A cryopump's cold head stands above its vacuum vessel. We need the piece that joins the two and encloses the cold cylinder between them. Depths are measured down from the cold head's sealing face, on the common axis.
- Above: a 304 stainless ring with a 140.05 mm socket, open from below, from 12 mm up to its floor at 7 mm. The ring's bore is 134 mm.
- Below: a 304 vessel plate with a 140.05 mm through hole, from 106 to 116 mm.
- Both holes include 0.35 mm of play on diameter.
- A 100 mm copper heat station must pass through during assembly.
- Joints: permanent, leak-tight, made from the vacuum side; 1e-9 mbar inside.
- Load: atmosphere on the cold head, 0.101 MPa × 15,300 mm² = 1.55 kN, plus at most 374 N of weight. Atmosphere also presses on the outside.
- Yearly need: 300.

Two round sockets on one axis call for a plain tube, so this is 139.7 × 3 mm tube in 304, sawn to length. It welds to the 304 parts at both ends. The 0.35 mm of play does not cover every raw tube: a usual tolerance of ±0.5% lets the outside reach 140.4 mm, 0.35 mm too big for the holes. So each length is gauged, and an end that won't enter is skimmed to 139.7 mm over 10 mm.

The length is 107 mm. The top rests on the socket floor at 7 mm, where the tube's 133.7 mm bore lies almost flush with the ring's 134 mm and the seam can be welded from inside. The bottom ends at 114 mm, 2 mm short of the plate's underside, which leaves a corner for the other weld.

Strength does not decide the wall. The end load gives 1,920 N / 1,290 mm² = 1.5 MPa. A long tube of this section would collapse at about 424,000 × (3 / 139.7)³ = 4.2 MPa, forty times atmosphere. The heat station passes with almost 17 mm to spare all round.

The model, in CadQuery:

```python
"""Neck. Z runs up from its lower end, which lies 114 mm below the cold head's sealing face; NECK_Z and HEAD_Z are heights of those two in the pump."""

import cadquery as cq

NECK_D, NECK_WALL, NECK_Z, NECK_SOCKET = 139.7, 3, 295, 5
HEAD_Z = 409
NECK_FLANGE_T = 12
NECK_H = HEAD_Z - NECK_FLANGE_T + NECK_SOCKET - NECK_Z

inner = NECK_D - 2 * NECK_WALL
outer = NECK_D
height = NECK_H

result = cq.Workplane("XY").circle(outer / 2).circle(inner / 2).extrude(height)
```
